This carriage joins a robot's column to its floor rail. The rail has a fixed cover, so the carriage must reach round it from inside.

Datum: middle of the carriage, z = 0 on top of the guide blocks.

- **Blocks:** two, 84 x 48 mm, at x = ±50, each with four M6 threads in a 35 mm square.
- **Belt clamp:** under the carriage, M4 threads at x = 0, y = 39.5 and 64.5.
- **Rail walls:** outer faces at y = ±100, tops at z = -2.
- **Cover:** same width, from z = 11 at its edges to 35 on top. Its underside, at z = 17 inside y = ±72, needs sliding support when people lean on it; gliders 8 mm high with M6 studs are available.
- **Column foot:** bolts on above the cover at x = ±80, y = ±108.
- **Energy chain:** its bracket meets the rear side at y = 114, with M4 screws at x = 91 and 105, z = 24.
- **Cable clip:** on the same side, with one M4 screw at x = 45, z = 7.

Column and arm weigh about 30 kg. The arm's overhang and somebody stopping the column at its top give 178 N m along the rail. Ethanol wiping; 60 a year.

The carriage has to leave the rail through a 13 mm slot and rise again outside the cover. That gives an 8 mm plate with an upright bar along each edge, the same section over its whole 226 mm. It is extruded in 6063-T6, sawn, drilled and powder coated.

The plate clears the rail's walls by 2 mm and the cover's edges by 3 mm. The bars stand 2 mm outside the rail and end at z = 37, which keeps the column's foot 2 mm above the cover. They are 12 mm thick, so the foot's M5 threads have 3.5 mm of metal on either side.

With the column stopped at its top, one corner carries 294 / 4 + 178 / 0.16 / 2 = 630 N. That acts 84 mm outside the guide block: 53 N m on half the plate, or about 44 MPa.

Four gliders stand at x = ±100, y = ±66, beyond the blocks. Their tops are 1 mm under the cover, so they touch it only when someone leans there.

The part in CadQuery (millimetres):

```python
"""Carriage."""

import cadquery as cq

SHEET = 1.5
SEAT_T = 8
GUIDE_Z = 21
PORT_Y = 66
GLIDER_PITCH = 200
CARRIAGE_CLIP = (45, 7)
CARRIAGE_L = 226
CARRIAGE_W = 228
CARRIAGE_WALL = 12
CARRIAGE_Z = (-8, 37)
BLOCK_H = 40
BLOCK_HOLES = 35
BLOCK_GAP = 100
BELT_V = 52
CHAIN = (26, 15)
CHAIN_R = 38
CHAIN_HOLES = (-25, -11)
SIDES = (-1, 1)
COARSE = {3: 0.5, 4: 0.7, 5: 0.8, 6: 1, 8: 1.25}
CORE, CLEAR = {3: 2.5, 4: 3.3, 5: 4.2, 6: 5, 8: 6.8}, {3: 3.4, 4: 4.5, 5: 5.5, 6: 6.6}


def tapped(m, length):
    """A tapped hole down from the origin; depth reaches to the drill's point, threads are plain."""
    r = CORE[m] / 2
    depth = length + 3 * COARSE[m] + 0.3 * CORE[m]
    return (
        cq.Workplane("XZ")
        .polyline([(0, 0), (m / 2, 0), (m / 2, -length), (r, -length), (r, 0.6 * r - depth), (0, -depth)])
        .close()
        .revolve(360, (0, 0, 0), (0, 1, 0))
    )


def square(a, b, x=0, y=0):
    return [(x + i * a / 2, y + j * b / 2) for i in SIDES for j in SIDES]


CHAIN_U = CARRIAGE_L / 2 + 3
CHAIN_Z = SHEET - GUIDE_Z - BLOCK_H + CHAIN[1] / 2 + 2 * CHAIN_R
CLAMP_AT = [(0, BELT_V + s * 12.5) for s in SIDES]
BLOCK_AT = [p for s in SIDES for p in square(BLOCK_HOLES, BLOCK_HOLES, s * BLOCK_GAP / 2)]
FOOT_BOLTS = square(CARRIAGE_L - 66, CARRIAGE_W - CARRIAGE_WALL)

# Seat plate between two rounded side walls
part = cq.Workplane("XY").box(CARRIAGE_L, CARRIAGE_W, SEAT_T, centered=(True, True, False))
wall = (
    cq.Workplane("XY", origin=(0, 0, CARRIAGE_Z[0]))
    .box(CARRIAGE_L, CARRIAGE_WALL, CARRIAGE_Z[1] - CARRIAGE_Z[0], centered=(True, True, False))
    .edges("|X")
    .fillet(1)
)
for s in SIDES:
    part = part.union(wall.translate((0, s * (CARRIAGE_W - CARRIAGE_WALL) / 2, 0)))

# The screws into guide blocks and belt clamp, and the glider threads
seat = cq.Workplane("XY", origin=(0, 0, SEAT_T))
part = part.copyWorkplane(seat).pushPoints(BLOCK_AT).hole(CLEAR[6])
part = part.copyWorkplane(seat).pushPoints(CLAMP_AT).hole(CLEAR[4])
part = part.copyWorkplane(seat).pushPoints(square(GLIDER_PITCH, 2 * PORT_Y)).hole(6)

# Threads in the side for the clip and the chain's moving end
side_thread = tapped(4, CARRIAGE_WALL + 2).rotate((0, 0, 0), (1, 0, 0), -90)
for x, z in [CARRIAGE_CLIP] + [(CHAIN_U + u, CHAIN_Z) for u in CHAIN_HOLES]:
    part = part.cut(side_thread.translate((x, CARRIAGE_W / 2, z)))

# Foot bolts, from the top of the walls
foot_thread = tapped(5, 16)
for x, y in FOOT_BOLTS:
    part = part.cut(foot_thread.translate((x, y, CARRIAGE_Z[1])))

result = part
```
